Three jacks raise this plate, and it carries a turntable. Datum: centre, top face; angles from x towards y.

Below: 45 mm rams at (0, −200) and (±173.2, 100), each with two M8 threads 24 apart, across the radius. Four guide rods with 15.97 mm spigots, 14 long, at (±195, ±200), already standing in their bushes when the plate is laid on. A gear motor at radius 210, 216°: 50 mm spigot, four M6 threads on a 60 mm square, 44 mm pinion hub.

Above: a slewing ring, twelve 9 mm holes on 276 from 0°, its M8 screws reaching 13 mm below your top face, and 8 mm dowel holes on that circle at 75° and 255°. Its toothed race, 366 across, turns 3 mm above you. An M8 sensor sits at radius 112, −50°. A camera looks up through the middle.

A rim of 642 mm inside turns around everything. Load 6.3 kN, up to 3.6 kN on one ram. Keep it light. 200 a year.

Aluminium 6061-T6 tooling plate, 15 mm thick, weighs about 7 kg where steel would weigh 20. It is flat enough for the ring as bought and gives the ring's M8 screws 13 mm of thread. The outline is laser cut, 440 × 450 mm with 25 mm corners, and clears the turning rim by 17 mm. All holes are then made in one jig, so ring and motor keep their gear distance.

A ram pushes 62 mm outside the ring's bolt circle: 3.6 kN × 62 mm = 223 Nm. If only a 150 mm strip carried it, that would be 40 MPa.

The rods already stand in their bushes, so only one hole fits its spigot, at 16 mm. The other three are 18 mm. For the ring's dowels the plate has one tight hole and one blind slot, 10 × 8.04 mm, that points at it and takes up errors in distance.

The motor's screws are countersunk, since the toothed race passes 3 mm above. A 190 mm hole keeps the camera's view open.

The part in OpenSCAD (millimetres):

```openscad
// Lift plate. z = 0 is its underside; the brief's datum, the top face, lies at z = 15.

$fn = 192;
eps = 0.01;

FREE_6 = 6.6;  // clearance holes, ISO 273
FREE_8 = 9;
SINK = 2.24;  // countersink over thread diameter, ISO 10642
JACK_CIRCLE = 400;
PLATE_T = 15;
PLATE_R = 25;
PLATE_HOLE = 190;
SERVO_SPIGOT = 50;
RAM_BOLTS = [[12, 0], [-12, 0]];
GUIDE_X = 195;
GUIDE_Y = 200;
ROD_PILOT = 16;
ROD_FLOAT = 18;
PLATE = [2 * (GUIDE_X + PLATE_R), 2 * (GUIDE_Y + PLATE_R)];
TURN_M = 3;
RING_TEETH = 120;
TURN_TEETH = 20;
TURN_ANGLE = 216;
INNER_CIRCLE = 276;
DOWEL_ANGLE = 75;
INNER_BOLTS = ring(12, INNER_CIRCLE);
RING_DOWELS = ring(2, INNER_CIRCLE, DOWEL_ANGLE);
DOWEL_D = 8;  // ISO 2338
DOWEL_L = 20;
DOWEL_SEAT = DOWEL_D - 0.02;
DOWEL_SLOT = [DOWEL_D + 2, DOWEL_D + 0.04];
DOWEL_SLOT_DEPTH = DOWEL_L / 2;
TURN_CENTRES = TURN_M * (RING_TEETH + TURN_TEETH) / 2;
TURN_XY = TURN_CENTRES * [cos(TURN_ANGLE), sin(TURN_ANGLE)];
TURN_BOLTS = four(30, 30);
TURN_PILOT = SERVO_SPIGOT;  // the H7 pilot takes the tooth force
HOME_XY = ring(1, 224, -50)[0];
JACK_XY = ring(3, JACK_CIRCLE, -90);  // front, right, left
GUIDES = four(GUIDE_X, GUIDE_Y);

// Points on a bolt circle.
function ring(count, diameter, start = 0) =
    [for (k = [0 : count - 1])
        diameter / 2 * [cos(start + 360 * k / count), sin(start + 360 * k / count)]];

// The corners of a rectangle about the origin.
function four(x, y) = [[x, y], [-x, y], [-x, -y], [x, -y]];

// Through holes along z.
module holes(points, diameter) {
    for (p = points)
        translate([p[0], p[1], -eps])
            cylinder(d = diameter, h = PLATE_T + 2 * eps);
}

// Through holes with a 90 degree countersink in the top face.
module countersunk(points, thread, free) {
    sink_r = SINK * thread / 2;
    sink_depth = sink_r - free / 2;
    holes(points, free);
    for (p = points)
        translate([p[0], p[1], PLATE_T - sink_depth])
            cylinder(r1 = free / 2, r2 = sink_r + eps, h = sink_depth + eps);
}

module dowel_slot() {
    travel = (DOWEL_SLOT[0] - DOWEL_SLOT[1]) / 2;
    translate([RING_DOWELS[1][0], RING_DOWELS[1][1], PLATE_T - DOWEL_SLOT_DEPTH])
        rotate(DOWEL_ANGLE)
            linear_extrude(DOWEL_SLOT_DEPTH + eps)
                hull()
                    for (x = [-travel, travel])
                        translate([x, 0])
                            circle(d = DOWEL_SLOT[1]);
}

difference() {
    linear_extrude(PLATE_T)
        difference() {
            offset(r = PLATE_R)
                square(PLATE - 2 * [PLATE_R, PLATE_R], center = true);
            circle(d = PLATE_HOLE);
        }
    holes([GUIDES[3]], ROD_PILOT);
    holes([for (i = [0 : 2]) GUIDES[i]], ROD_FLOAT);
    for (k = [0 : 2])
        translate([JACK_XY[k][0], JACK_XY[k][1], 0])
            rotate(120 * k)
                holes(RAM_BOLTS, FREE_8);
    holes(INNER_BOLTS, 8);
    holes([RING_DOWELS[0]], DOWEL_SEAT);
    dowel_slot();
    holes([TURN_XY], TURN_PILOT);
    countersunk([for (p = TURN_BOLTS) TURN_XY + p], 6, FREE_6);
    holes([HOME_XY], 8);
}
```
